This piston, 600 a year, drives a gripper both ways on unoiled air at up to 7 bar, in a 30 mm bore with 32.6 mm between the cap's face and the bore's floor; it strokes 7.6 mm, and a urethane ring at each end, 24.8 mm outside, 3 mm thick, with a 26 mm bead, must land 1 mm before metal does. Air enters through 2 mm holes centred 3.6 mm from the cap and 2 mm from the floor, and the bore is widened round the rear hole up to 6.4 mm from the cap, where the seal must not run. A 9.97 mm rod comes in from the front, fastened by an M5 x 12 screw from the rear; the rod's side load puts 141 N on the piston, and the piston must also carry a split magnet ring, 29 x 22 x 3.8 mm, for the position switches.

The length follows from the room: 32.6 − 7.6 − 2 × 1 = 23 mm. Every feature is round, so 6061-T6 bar is turned in two chuckings and anodised.

Metal must not rub, so the lands are 29.5 mm, 0.25 mm clear of the bore. A PTFE guide ring 3.9 mm wide takes the side load at 141 / (30 × 3.9) = 1.2 MPa. The seal, a 25.5 × 2.5 O-ring, has a groove 2.2 mm deep to the bore and so is squeezed 12%. It starts 11 mm from the rear face, clear of the widened bore even at the end of the stroke. The magnet's groove lies ahead of it.

At both ends the piston narrows to 28.5 mm, so air gets in when it covers a port. Recesses 2 mm deep, with an undercut, hold the urethane rings by their beads.

The rod bears on a 5 mm web, with the screw's head sunk behind it. An O-ring in the socket stops air leaking past the screw.

The model, in build123d:

```python
"""Piston."""

from build123d import *

BORE = 30
LEAD = 0.3  # lead-in chamfer of holes and seats
PISTON_L, PISTON_PLAY = 23, 0.5  # only the guide ring and the seal touch the bore
NECK_D, NECK_REAR, NECK_FRONT = 28.5, 4, 2  # the necks let air in at the ends of the stroke
GUIDE_BORE = 26.9
GUIDE_GROOVE_W, GUIDE_Z = 4, 5.7  # ISO 10766 groove
SEAL_GROOVE_D = 25.6
SEAL_GROOVE_W = 3.2
SEAL_GROOVE_Z = 11
MAGNET_BORE = 22
MAGNET_GROOVE_W, MAGNET_Z = 4, 15.5
SOCKET_Z = 16  # the rod's end bears here
JOINT_GROOVE_D = 12.3
JOINT_GROOVE_W = 2
JOINT_GROOVE_Z = 17.5
SCREW_HOLE_D, SCREW_BORE_D, SCREW_SEAT_Z = 5.5, 10, 11
BUMPER_D = 25
BUMPER_BORE = 19.6
BUMPER_SUNK = 2
UNDERCUT_D = 26.3
UNDERCUT_W = 1.1
ROD_D = 10
PISTON_D = BORE - PISTON_PLAY
NECK_STEP = (PISTON_D - NECK_D) / 2


def half_section(*points):
    """Half the section of a turned shape, from (diameter, z) points."""
    with BuildSketch(Plane.XZ) as section:
        Polygon(*[(d / 2, z) for d, z in points], align=None)
    return section.sketch


def groove(outer, inner, z, width):
    """The section of a plain ring groove that starts at z."""
    return half_section((inner, z), (outer, z), (outer, z + width), (inner, z + width))


front = PISTON_L - NECK_FRONT
section = half_section(
    (SCREW_HOLE_D, SCREW_SEAT_Z), (SCREW_BORE_D, SCREW_SEAT_Z), (SCREW_BORE_D, BUMPER_SUNK + LEAD), (SCREW_BORE_D + 2 * LEAD, BUMPER_SUNK),
    (BUMPER_D, BUMPER_SUNK), (BUMPER_D, LEAD), (BUMPER_D + 2 * LEAD, 0),
    (NECK_D - 2 * LEAD, 0), (NECK_D, LEAD), (NECK_D, NECK_REAR),
    (PISTON_D, NECK_REAR + NECK_STEP), (PISTON_D, front - NECK_STEP),
    (NECK_D, front), (NECK_D, PISTON_L - LEAD), (NECK_D - 2 * LEAD, PISTON_L),
    (BUMPER_D + 2 * LEAD, PISTON_L), (BUMPER_D, PISTON_L - LEAD), (BUMPER_D, PISTON_L - BUMPER_SUNK),
    (ROD_D + 2 * LEAD, PISTON_L - BUMPER_SUNK), (ROD_D, PISTON_L - BUMPER_SUNK - LEAD),
    (ROD_D, SOCKET_Z), (SCREW_HOLE_D, SOCKET_Z),
)
grooves = [
    groove(BORE, GUIDE_BORE, GUIDE_Z, GUIDE_GROOVE_W),
    groove(BORE, SEAL_GROOVE_D, SEAL_GROOVE_Z, SEAL_GROOVE_W),
    groove(BORE, MAGNET_BORE, MAGNET_Z, MAGNET_GROOVE_W),
    groove(JOINT_GROOVE_D, SCREW_HOLE_D, JOINT_GROOVE_Z, JOINT_GROOVE_W),
    groove(UNDERCUT_D, BUMPER_BORE, BUMPER_SUNK - UNDERCUT_W, UNDERCUT_W),
    groove(UNDERCUT_D, BUMPER_BORE, PISTON_L - BUMPER_SUNK, UNDERCUT_W),
]
with BuildPart() as piston:
    revolve(section, Axis.Z)
    for cut in grooves:
        revolve(cut, Axis.Z, mode=Mode.SUBTRACT)

result = piston.part
```
